A small carriage is driven along a flat deck by an air cylinder and has to end its travel at an exact, adjustable point. We need the bracket that holds the stop.

- The stop is an M8 set screw, 35 mm long, parallel to the travel, with its axis 23 mm above the deck. An M8 nut, 13 mm across flats, locks it.
- The screw's tip stands 8 mm out from the bracket towards the carriage.
- The deck has two M5 threads, 18 mm either side of the screw's axis, on one line across the travel.
- The cylinder pushes with 121 N at most. Count on 600 N when the carriage lands.
- The stop must not creep: strips cross a 3 mm gap that it sets.
- Clean, dry air; 80 pieces a year.

The stop has to stay put under 600 N at 23 mm above the deck. I mill an inverted T from 6061-T6 bar, 12 mm thick along the travel, and anodise it.

The upright is 24 mm wide and 32 mm high. The M8 thread runs through all 12 mm, one and a half diameters, with 5 mm of metal above it. The lock nut has a flat face to pull against. At the foot of the upright the landing load gives 600 x 13 = 7,800 N mm on a section modulus of 576 mm³, or 14 MPa.

Two ears 10 mm thick take M5 screws at ±18 mm, so their heads clear the upright by almost 2 mm. Tipping about the far edge, 6 mm from the screws, loads each with 600 x 23 / 6 / 2 = 1,150 N. A tightened M5 screw holds that without the foot lifting.

The model, in build123d:

```python
"""Dock bracket."""

from itertools import product as every
from build123d import *

X, Y, Z, ORIGIN = Vector(1, 0, 0), Vector(0, 1, 0), Vector(0, 0, 1), (0, 0, 0)
CUT = Mode.SUBTRACT


def pair(half, about=0):
    """The two values that lie half to either side of about."""
    return (about - half, about + half)


def grid(xs, ys, zs):
    """Every point with one of these x, y and z."""
    return list(every(*(v if isinstance(v, (tuple, list)) else (v,) for v in (xs, ys, zs))))


CLEARANCE = {3: 3.4, 4: 4.5, 5: 5.5, 6: 6.6, 8: 9, 10: 11}
NOSE_T = 12
NOSE_EAR = 10
NOSE_SCREW_Y = 18
DOCK_AXIS = 23


def facing(at=ORIGIN, z=Z, x=None):
    """The place at a point, with its z axis and, if it matters, its x axis."""
    return Plane(at, x_dir=x or (Y if abs(z.X) > 0.9 else X), z_dir=z).location


def sketch_of(corners, plane):
    """An outline of corners (u, v) or (u, v, radius)."""
    with BuildSketch(plane) as outline:
        Polygon(*[corner[:2] for corner in corners], align=None)
        for u, v, r in (corner for corner in corners if len(corner) == 3):
            fillet(outline.vertices().sort_by_distance((u, v, 0))[0], r)
    return outline.sketch


def prism(corners, along, limits, mode=Mode.ADD):
    """An outline, extruded along X (u, v = y, z), Y (x, z) or Z (x, y)."""
    plane = Plane.YZ if along == X else Plane.XZ if along == Y else Plane.XY
    extrude(sketch_of(corners, Plane(along * min(limits), plane.x_dir, plane.z_dir)), abs(limits[1] - limits[0]), dir=along, mode=mode)


def mirrored(half):
    """A symmetric outline from the corners of its right half."""
    return [*half, *[(-u, *rest) for u, *rest in half[::-1]]]


def rod(d, length, starts=(ORIGIN,), way=Z, mode=Mode.ADD):
    with Locations(*[facing(start, way) for start in starts]):
        Cylinder(d / 2, length, align=(Align.CENTER, Align.CENTER, Align.MIN), mode=mode)


def drill(d, depth, mouths=(ORIGIN,), way=-Z):
    rod(d, depth, mouths, way, CUT)


def clear(m, depth, mouths, way=-Z):
    """Clearance holes for screws of thread m."""
    drill(CLEARANCE[m], depth, mouths, way)


def tap(m, depth, mouths, way=-Z):
    """Threads right through."""
    drill(m, depth, mouths, way)


m = 8
axis = DOCK_AXIS
height = DOCK_AXIS + 9

with BuildPart() as bracket:
    prism(mirrored([(25, 0), (25, NOSE_EAR), (12, NOSE_EAR), (12, height)]), X, (0, NOSE_T))
    tap(m, NOSE_T, [(0, 0, axis)], X)
    clear(5, NOSE_EAR, grid(NOSE_T / 2, pair(NOSE_SCREW_Y), NOSE_EAR))

result = bracket.part
```
